- Covers the screwed seam between two robot links, and keeps dust and splashes out of it.
- Datum: the face of the first link, 151 mm in diameter. The second link's face, of the same diameter, lies 14 mm away. At two of the three seams it turns.
- Between them: a metal collar 148 mm in diameter and 12.5 mm long, then a plastic ring 147.6 mm in diameter.
- Sixteen countersunk screws sit 0.3 mm below the collar's surface.
- Must come off by hand for service and go back on without glue.
- People touch it, so no hard edges.
- 15,000 a year.

To come off by hand and hold without glue, the band has to stretch. EPDM does that and stands cleaning and ageing. It is compression moulded as a closed ring, so there is no joint to open.

The bore is 146.8 mm, and the 148 mm collar stretches it by 0.8%. The section is 1.8 mm thick, which brings the fitted band to 75.8 mm radius, 0.3 mm proud of the links. Its two outer edges are rounded at 0.5 mm.

The body is 13.4 mm wide, and a thin tapered lip adds 1 mm on one side. The whole is therefore 0.4 mm wider than the 14 mm groove, and the second link's face presses the lip back by that much. The lip takes up tolerances in the groove where a plain square edge would leave a gap or buckle. Fitted, its greased tip runs 0.7 to 1 mm inside the link's edge, so it stays out of sight and reach, and slides where that face turns. The grease must be silicone, since mineral grease swells EPDM.

CAD program (build123d, mm):

```python
"""Seam band large."""

import math
from functools import cache
from build123d import *

RATIO = 101  # flexspline held, circular spline turning
PITCH = {2: 0.4, 2.5: 0.45, 3: 0.5, 4: 0.7, 5: 0.8, 6: 1, 8: 1.25}
COLLAR_STEP, SPIGOT_STEP = 1.5, 5  # collar and spigot of a seam, under the outer radius
KEY_D = 3
KEY_LONG = 8
BAND_THICK, BAND_GRIP = 1.8, 0.6  # the band is drawn as moulded; on its collar the whole section moves out by the grip
BAND_LIP, BAND_SQUEEZE = 1, 0.4  # height of its lip, and how far the next piece presses that back
SEAM_GAP = 1.5  # room of the seam ring
GEAR_SCREWS = 12
GEAR_PIN_D = 3
GEAR_PIN_LONG = 10
RETAINER_ROOM = 2.5
SNAP_THICK = 1.2
CAP_WASHER = (3.2, 6, 0.5)  # seals the screw's hole
STAR_THICK = 1.5
PIN_LONG = 15
PIN_HEAD = 2.5
PIN_HOLE_DEEP = 13
STROKE, OVERTRAVEL = 3, 0.5  # the plunger seats on its pole while the pin's head is still so far off its boss
SPRING_FITTED = 17.75
SOLENOID_D, SOLENOID_LONG, SOLENOID_NOSE, SOLENOID_PITCH = 13, 18, 8, 0.75
PLATE_THICK = 3
SPACER = 10
STUD = 8
BOARD_THICK = 1.6
RING_HIGH = 4
READ_GAP = 0.4
HEAD_THICK = 2.5
SET_SCREW = (2.5, 4)
LEADS_ANGLE = 270
PLATE_PIN_D = 2
PLATE_PIN_LONG = 6
HEAT_D = 15
HEAT_PAD = 1.3
TIE_WIDE = 2.5
TIE_HOLE = 3.2


class Sizes:
    def __init__(self, **sizes):
        vars(self).update(sizes)


ARM_SET = Sizes(name="arm", shaft=25, flat=11.5, bore=20, tube=17, tube_bearing=(17, 23, 4), hub=9, posts=44, ring=39, board=96, wire=3, drop=56,
                clutch=6.8, star_hub=34, spoke=8, washer=32, washer_thick=1, lining=0.8,
                inner_socket=25.5, outer_socket=28.5, phase_socket=37.5, tie=5.2, bus_plug=(8, 10.2, 5.2), phase_plug=(8, 20.5, 8.4), contact=9,
                bearing=(30, 42, 7), seal=(35, 52, 7), circlip=(23.9, 1.2, 3, 4.4, 2, 4.2), encoder_sockets=(19, 32))
WRIST_SET = Sizes(name="wrist", shaft=17, flat=7.8, bore=14, tube=12, tube_bearing=(12, 18, 4), hub=6, posts=29.5, ring=29, board=71, wire=2, drop=39.7,
                  clutch=4.8, star_hub=24, spoke=6, washer=23, washer_thick=0.6, lining=0.5,
                  inner_socket=21, outer_socket=18, phase_socket=28, tie=3.7, bus_plug=(7.7, 6.9, 4.2), phase_plug=(7.7, 9.9, 4.2), contact=7.5,
                  bearing=(20, 32, 7), seal=(22, 35, 7), circlip=(16.2, 1, 2.3, 3.8, 1.7, 3.3), encoder_sockets=(26, 43))


class Module:
    """The sizes of one joint module, and the heights along its axis that follow from them."""

    def __init__(j, **sizes):
        vars(j).update(sizes)
        j.r = j.d / 2
        j.collar_r, j.spigot_r, j.collar = j.r - COLLAR_STEP, j.r - SPIGOT_STEP, j.band - SEAM_GAP
        j.z_joint = -j.out - j.band  # where the next link's port face lies
        j.z_spline = j.z_joint + j.web
        j.z_race = j.z_spline + j.spline_wide
        j.z_hat = j.z_race + j.race_wide
        j.z_gear = j.z_hat + j.hat
        j.z_seat = j.z_gear + j.plate
        j.z_stack = j.z_seat + 2 + j.winding
        j.z_wall = j.z_stack + j.stack + j.winding + 1.5
        j.z_front = j.z_spline - j.front[2]
        j.z_bearing = j.z_wall + RETAINER_ROOM
        j.z_lip = j.z_bearing + j.set.bearing[2]
        j.z_star = j.z_lip + j.star_lift
        j.z_clutch = j.z_star - j.set.lining - j.set.washer_thick  # the shaft's shoulder
        j.z_clip = j.z_star + STAR_THICK + j.set.lining + j.set.washer_thick + 2 * j.disc[3]
        j.z_ring = j.z_star + j.set.clutch
        j.z_plate = j.z_ring + RING_HIGH + READ_GAP + HEAD_THICK
        j.z_deck = j.z_plate + PLATE_THICK
        j.z_output_ring = j.z_deck + HEAD_THICK + READ_GAP
        j.z_board = j.z_deck + SPACER
        j.z_phase = j.z_board + BOARD_THICK + j.set.phase_plug[2] / 2
        j.z_pin = j.z_star - (PIN_HEAD - STAR_THICK) / 2  # under the pin's head, brake on
        j.z_boss = j.z_pin - STROKE - OVERTRAVEL
        j.z_spring = j.z_pin - PIN_LONG + PIN_HOLE_DEEP - SPRING_FITTED
        j.z_tube = j.z_joint - j.set.hub + 1
        j.tube_long = j.z_output_ring + RING_HIGH + 0.5 - j.z_tube
        j.cup_r = j.stator / 2 + 3
        j.cap_angles = [(k + 0.5) * 360 / j.cap_screws for k in range(j.cap_screws)]
        j.gear_angles = [j.cap_angles[0] + k * 360 / GEAR_SCREWS for k in range(GEAR_SCREWS)]
        j.gear_pin_angle = j.gear_angles[7] + 180 / GEAR_SCREWS
        j.output_angles = [(k + 0.5) * 360 / j.output_screws for k in range(j.output_screws)]
        j.seam_angles = [k * 360 / j.seam_screws for k in range(j.seam_screws)]
        j.key_angle = 180 / j.seam_screws
        j.seam_thread = j.seam_screw[1] - 2


LARGE = Module(name="large", d=151, out=84, band=14, port=78, crotch=2,
               rim=53, rim_slant=18, crown=84, crown_slant=5, dome=2.5, edge=11, bead=4, cap_screws=6, pocket=6.5,
               seam_screws=16, seam_screw=(4, 10), web=10, front=(30, 42, 7), cam_seat=32, plate=4, star_lift=18.5, set=ARM_SET,
               gear=32, race=142, race_bore=88, race_wide=24.4, hat=3.6, spline=110, spline_wide=14,
               screw=5, gear_circle=132, gear_screw=40, output_circle=100, output_screw=25,
               disc=(25.4, 38, 0.7, 1), preload=(35, 41.6, 0.5, 2), pin_boss=6.5, output_screws=16, window=27, window_angle=250,
               stator=100, stack=25, winding=6, stator_rim=2.5, gap=75, rotor_bore=62, slots=24, lead=2.6)
MEDIUM = Module(name="medium", d=116, out=64, band=13, port=60, crotch=1.5,
                rim=36.5, rim_slant=22, crown=67, crown_slant=8, dome=2.2, edge=9.5, bead=3.5, cap_screws=4, pocket=6,
                seam_screws=8, seam_screw=(4, 10), web=8.5, front=(25, 37, 7), cam_seat=28, plate=3.5, star_lift=5.5, set=ARM_SET,
                gear=25, race=110, race_bore=67, race_wide=20.7, hat=3.3, spline=85, spline_wide=10,
                screw=4, gear_circle=102, gear_screw=35, output_circle=77, output_screw=20,
                disc=(25.4, 40, 0.6, 0.85), preload=(31, 36.6, 0.5, 2), pin_boss=6, output_screws=16, window=27, window_angle=LEADS_ANGLE,
                stator=80, stack=20, winding=5, stator_rim=2, gap=60, rotor_bore=49, slots=18, lead=2.2)
SMALL = Module(name="small", d=90, out=55, band=11, port=53.85, crotch=5,
               rim=28.5, rim_slant=21.5, crown=52.5, crown_slant=6, dome=1.8, edge=7, bead=3, cap_screws=3, pocket=5,
               seam_screws=8, seam_screw=(3, 8), web=7.5, front=(17, 26, 5), cam_seat=19, plate=3, star_lift=4, set=WRIST_SET,
               gear=17, race=80, race_bore=47, race_wide=17, hat=3, spline=60, spline_wide=6.5,
               screw=3, gear_circle=74, gear_screw=30, output_circle=54, output_screw=16,
               disc=(17.3, 25, 0.35, 0.5), preload=(21.4, 25.6, 0.3, 1.6), pin_boss=5.5, output_screws=20, window=14, window_angle=LEADS_ANGLE,
               stator=50, stack=14, winding=4, stator_rim=1.6, gap=35, rotor_bore=26, slots=18, lead=1.4)
EARTH_WASHER = (4.1, 7.6, 0.9)
CLIP_WIDE = 9
LEAD_D = 12.1
LEAD_HOLE = 15
UPPER_TUBE_D, FOREARM_TUBE_D = 110, 86
TUBE_ENDS = {"Shoulder flare": (LARGE, UPPER_TUBE_D, 21), "Upper arm collar": (MEDIUM, UPPER_TUBE_D, 4),  # module, tube, length of the cone
             "Elbow flare": (MEDIUM, FOREARM_TUBE_D, 16), "Forearm collar": (SMALL, FOREARM_TUBE_D, 3)}
SOCKET_PITCH = 0.5
TOOL_SPACER = 5
TOOL_STUD = 6


def slope(degrees):
    return math.tan(math.radians(degrees))


def polar(radius, degrees, *z):
    return (radius * math.cos(math.radians(degrees)), radius * math.sin(math.radians(degrees)), *z)


def circle_of(diameter, angles, z):
    return [polar(diameter / 2, a, z) for a in angles]


def corners(outline):
    """An outline whose corners may carry a third number, a chamfer or (negative) a radius, as (x, y, radius of the arc that leads there; positive turns left)."""
    path = []
    for before, (x, y, *size), after in zip(outline[-1:] + outline[:-1], outline, outline[1:] + outline[:1]):
        if not size:
            path.append((x, y, 0))
            continue
        here = Vector(x, y)
        back, on = (Vector(*before[:2]) - here).normalized(), (Vector(*after[:2]) - here).normalized()
        radius = max(-size[0], 0)
        reach = radius / slope(back.get_angle(on) / 2) if radius else size[0]
        a, b = here + back * reach, here + on * reach
        path += [(a.X, a.Y, 0), (b.X, b.Y, math.copysign(radius, on.cross(back).Z))]
    return path


def outline_sketch(outline, plane=Plane.XZ):
    path = corners(outline)
    with BuildSketch(plane) as sketch:
        with BuildLine():
            for a, b in zip(path[-1:] + path[:-1], path):
                RadiusArc(a[:2], b[:2], -b[2]) if b[2] else Line(a[:2], b[:2])
        make_face()
    return sketch.sketch


def turned(profile):
    """A solid of revolution about z from (radius, z) corners."""
    with BuildPart() as solid:
        revolve(outline_sketch(profile), Axis.Z)
    return solid.part


@cache
def make_seam_band(j):
    """Stretched on, it stands 0.3 proud, and the greased tip of its lip runs 0.7 to 1 inside the next piece's edge."""
    bore, end = j.collar_r - BAND_GRIP, j.band + BAND_SQUEEZE - BAND_LIP
    return turned([(bore, 0), (bore + BAND_THICK, 0, -0.5), (bore + BAND_THICK, end, -0.5), (bore + 1.1, end),
                   (bore + 0.8, end + BAND_LIP), (bore + 0.5, end + BAND_LIP), (bore, end)])


RATINGS = {  # N m at the joint; the gear's mean, repeated and momentary N m; the motor's N m, rpm and A; grams of the gear's five parts and the motor's three
    LARGE: Sizes(rated=281, peak=330, limits=(281, 433, 841), torque=4, rpm=2100, amps=18, gear=(330, 420, 420, 970, 580), motor=(600, 105, 250),
                 disc="disc spring 38 x 25.4 x 0.7, 1.7 free, 400 N as fitted"),
    MEDIUM: Sizes(rated=134, peak=150, limits=(140, 204, 369), torque=1.9, rpm=3100, amps=12.7, gear=(150, 190, 160, 410, 290), motor=(277, 51, 127),
                  disc="disc spring 40 x 25.4 x 0.6, 1.47 free, 185 N as fitted"),
    SMALL: Sizes(rated=28, peak=54, limits=(39, 54, 110), torque=0.42, rpm=3100, amps=3.2, gear=(68, 63, 46, 205, 135), motor=(90, 15, 40),
                 disc="disc spring 25 x 17.3 x 0.35, 0.85 free, 60 N as fitted"),
}
GREY, BLUE, SATIN = "#77787a paint", "#86aedb plastic", "aluminium"
PIECES = {}


def made(piece, material, finish, **more):
    PIECES[piece] = {"folder": piece.lower().replace(" ", "_"), "material": material, "finish": finish, **more}


def bought(piece, name, material, finish, grams, **more):
    PIECES[piece] = {"bought": name, "material": material, "finish": finish, "grams": grams, **more}


def thread(male, d, start, end, pitch=None):
    return {"male": male, "d": d, "pitch": pitch or PITCH[d], "from": list(start), "to": list(end)}


def ball_bearing(piece, kind, sizes, form="sealed"):
    bore, outside, wide = sizes
    for ring, share in (("inner", 1.5), ("outer", 3)):
        bought(f"{piece} {ring} ring {kind}", f"thin section ball bearing {bore} x {outside} x {wide}, radial, {form}", "bearing steel", "bright steel",
               round(share * (outside**2 - bore**2) * wide / 1000))


for j, rating in RATINGS.items():
    for piece, material, finish in (("Housing", "aluminium A380", GREY), ("Cap", "PC-ABS", BLUE), ("Cap gasket", "foam", "black rubber"),
                                    ("Seam band", "rubber EPDM", "black rubber"), ("Seam ring", "acetal (POM)", "white plastic"),
                                    ("Output flange", "steel C45", "blackened steel"), ("Gear plate", "steel C45", "blackened steel"),
                                    ("Motor shaft", "alloy steel 42CrMo4", "bright steel"), ("Rotor hub", "aluminium 7075-T6", "aluminium"),
                                    ("Cable tube", "stainless steel 304", "stainless steel")):
        made(f"{piece} {j.name}", material, finish)
    gear = (f"strain wave reducer, {'standard' if j is SMALL else 'high-torque'} hat type {j.gear} with crossed roller bearing {j.race} x {j.race_bore}, {RATIO} to 1, "
            + "{} N m mean, {} repeated, {} momentary".format(*rating.limits))
    for piece, grams in zip(("Flexspline", "Circular spline", "Wave generator", "Output bearing outer ring", "Output bearing inner ring"), rating.gear):
        bought(f"{piece} {j.name}", gear, "bearing steel" if "bearing" in piece else "alloy steel", "grey steel" if "spline" in piece else "bright steel", grams)
    PIECES[f"Output bearing inner ring {j.name}"]["threads"] = [thread(False, j.screw, (x, y, z), (x, y, z + j.screw + 4))
                                                                for x, y, z in circle_of(j.output_circle, j.output_angles, j.z_race)]
    motor = f"frameless torque motor {j.stator} x {j.stack}, bore {j.rotor_bore}, {rating.torque} N m, {rating.rpm} rpm at 48 V, {rating.amps} A"
    for (piece, material, finish), grams in zip((("Stator", "laminated silicon steel", "steel"), ("End winding", "copper, potted", "copper"),
                                                 ("Rotor", "steel ring with neodymium magnets", "nickel")), rating.motor):
        bought(f"{piece} {j.name}", motor, material, finish, grams)
    ball_bearing("Front bearing", j.name, j.front)
    bought(f"Preload washer {j.name}", "wave spring washer {} x {} x {}".format(*j.preload), "spring steel", "bright steel",
           round((j.preload[1] ** 2 - j.preload[0] ** 2) * j.preload[2] / 162, 1), flexible=True)
    bought(f"Disc spring {j.name}", rating.disc, "spring steel", "blackened steel", round((j.disc[1] ** 2 - j.disc[0] ** 2) * j.disc[2] / 162, 1))
    PIECES[f"Gear screw {j.name}"] = {"bought": f"ISO4762 M{j.screw}x{j.gear_screw}"}
    PIECES[f"Output screw {j.name}"] = {"bought": f"ISO4762 M{j.screw}x{j.output_screw}"}
SOLENOID = f"tubular push solenoid 12 V, 3 W, {SOLENOID_D} x {SOLENOID_LONG}, stroke {STROKE}; starts with 0.2 N, or 3 N on a 48 V pulse; holds 6 N on its flat pole at 0.25 A"
for s in (ARM_SET, WRIST_SET):
    made(f"Brake star {s.name}", "steel C45", "blackened steel")
    made(f"Encoder plate {s.name}", "aluminium 5052-H32", "aluminium")
    made(f"Drive board {s.name}", "FR4", "green")
    made(f"Clutch washer {s.name}", "spring steel", "bright steel")
    ball_bearing("Rear bearing", s.name, s.bearing)
    ball_bearing("Tube bearing", s.name, s.tube_bearing, "flanged, shielded")
    bought(f"Shaft seal {s.name}", "rotary shaft seal {} x {} x {}, type A, nbr".format(*s.seal), "rubber NBR", "black rubber", round(s.seal[0] / 3))
    for piece, kind, d in (("Bore snap ring", "bore", s.bearing[1]), ("Shaft snap ring", "shaft", s.bearing[0])):
        bought(f"{piece} {s.name}", f"{kind} circlip without lugs, flat wire, {d} x {SNAP_THICK}", "spring steel", "blackened steel", round(d / 18, 1), flexible=True)
    bought(f"Circlip {s.name}", f"shaft circlip DIN 471 {s.shaft} x {s.circlip[1]}", "spring steel", "blackened steel", round(s.shaft**2 / 330, 1), flexible=True)
    bought(f"Cable grommet {s.name}", f"slit push-in nylon cable grommet for a {s.tube - 2} mm hole", "PA6", "black plastic", 0.3)
    bought(f"Cable tie {s.name}", f"nylon cable tie {TIE_WIDE} wide, with a ribbed push-in foot for a {TIE_HOLE} mm hole", "PA6", "white plastic", 0.2)
    bought(f"Friction ring {s.name}", f"dry clutch friction facing {s.washer} x {s.shaft} x {s.lining}, friction 0.3 to 0.45 on steel", "resin-bonded aramid", "#5a4632 plastic",
           round((s.washer**2 - s.shaft**2) * s.lining / 900, 2))
    bought(f"Solenoid plunger {s.name}", SOLENOID, "steel", "bright steel", 2)
    for reader, kind, bore in (("Motor", "17 bit", s.shaft), ("Output", "absolute 20 bit", s.tube)):
        encoder = f"magnetic encoder ring and reader {s.ring}, {kind}, 3.3 V"
        bought(f"{reader} encoder ring {s.name}", encoder, "stainless steel 430", "blackened steel", round(s.ring / 2),
               threads=[thread(False, SET_SCREW[0], (s.ring / 2, 0, RING_HIGH / 2), (bore / 2, 0, RING_HIGH / 2))])
        bought(f"{reader} encoder head {s.name}", encoder, "FR4", "#1d3f78 plastic", 2)
made("Housing long", "aluminium A380", GREY)
made("Elbow", "aluminium A356", GREY)
for piece in ("Upper tube", "Forearm tube", *TUBE_ENDS, "Tool housing", "Tool flange"):
    made(piece, "aluminium 6061-T6", SATIN)
made("Foot", "aluminium A380", SATIN)
made("Sensor flexure", "aluminium 7075-T6", "aluminium")
made("Tool board", "FR4", "green")
made("Brake pin", "steel C45", "bright steel")
made("Heat stud", "aluminium 6061-T6", "aluminium")
made("Brake spring", "spring steel", "bright steel")
bought("Brake solenoid", SOLENOID, "steel and copper", "zinc steel", 14, threads=[thread(True, SOLENOID_NOSE, (0, 0, 0), (0, 0, -PLATE_THICK), SOLENOID_PITCH)])
for piece, high, stud in (("Board spacer", SPACER, STUD), ("Tool board spacer", TOOL_SPACER, TOOL_STUD)):
    bought(piece, f"brass board spacer M3 x {high}, hexagonal, with {stud} mm of stud", "brass", "brass", round(high / 5),
           threads=[thread(True, 3, (0, 0, 0), (0, 0, -stud)), thread(False, 3, (0, 0, high), (0, 0, max(high - 6, 0.8)))])
bought("Strain gauge", "silicon strain gauge, full bridge, 1000 ohm, gauge factor 130", "polyimide", "#c8781e plastic", 0.003)
bought("Gap pad", f"self-adhesive thermal gap pad {HEAT_D} x {HEAT_PAD}, 5 W/mK, insulating", "silicone", "grey rubber", 0.4)
bought("Tool connector", "circular connector M8 A, 8 pins, panel, front mount, 30 V, 1.5 A", "brass", "nickel", 5, threads=[thread(True, 8, (0, 0, 0), (0, 0, -7), SOCKET_PITCH)])
for piece in ("Inline plug", "Inline socket"):
    bought(piece, "inline circular connector M23, plug and socket, 48 V, 30 A, with data pair", "brass", "nickel", 95)
bought("Lead bush", f"rubber strain relief grommet for a {LEAD_HOLE} mm hole, {LEAD_D} mm cable", "rubber CR", "black rubber", 2)
bought("Earth terminal", "ring terminal M4, bare, 2.5 mm2", "copper", "tin", 1)
for piece, name in (("Seam screw M4", "ISO10642 M4x10"), ("Seam screw M3", "ISO10642 M3x8"), ("Board screw", "ISO7380 M3x6"), ("Tool board screw", "ISO7380 M3x5"),
                    ("Head screw", "ISO4762 M2x5"), ("Flexure screw", "ISO4762 M3x12"), ("Flange screw", "ISO4762 M4x12"), ("Earth screw", "ISO4762 M4x8"),
                    ("Clip screw", "ISO4762 M4x8"), ("Tool seal", "ORING 38x1.5"),
                    ("Flange dowel", "ISO2338 4x12"), ("Seam pin", f"ISO2338 {KEY_D}x{KEY_LONG}"), ("Gear pin", f"ISO2338 {GEAR_PIN_D}x{GEAR_PIN_LONG}"),
                    ("Plate pin", f"ISO2338 {PLATE_PIN_D}x{PLATE_PIN_LONG}"), ("Ring screw", "ISO4026 M{}x{}".format(*SET_SCREW))):
    PIECES[piece] = {"bought": name}
bought("Cap washer", "nylon washer DIN 433, {} x {} x {}".format(*CAP_WASHER), "PA6", "white plastic", 0.012)
bought("Earth washer", "spring lock washer M4, DIN 127 B, {} x {} x {}".format(*EARTH_WASHER), "spring steel", "zinc steel", 0.2)
bought("Lead clip", f"P-clip 12 mm, band {CLIP_WIDE} wide, rubber-lined steel, M4", "steel", "zinc steel", 4)
for piece, kind, grams in (("Bus plug arm", "XT30, 2 way, 15 A, 30 A for a minute", 1), ("Bus plug wrist", "Micro-Fit, 2 way, 8.5 A", 0.3),
                           ("Phase plug arm", "3 way, 3.5 mm round contacts, 30 A, 60 A for a minute", 3), ("Phase plug wrist", "Micro-Fit, 3 way, 8.5 A", 0.5),
                           ("Data plug", "JST GH, latching, 2 way", 0.05), ("Gauge plug", "JST SH, 6 way", 0.05)):
    bought(piece, f"keyed cable plug, {kind}", "PA6", "black plastic", grams)
PIECES["Cap screw"] = {"bought": "ISO7380 M3x8", "finish": "stainless steel"}

result = make_seam_band(LARGE)
```
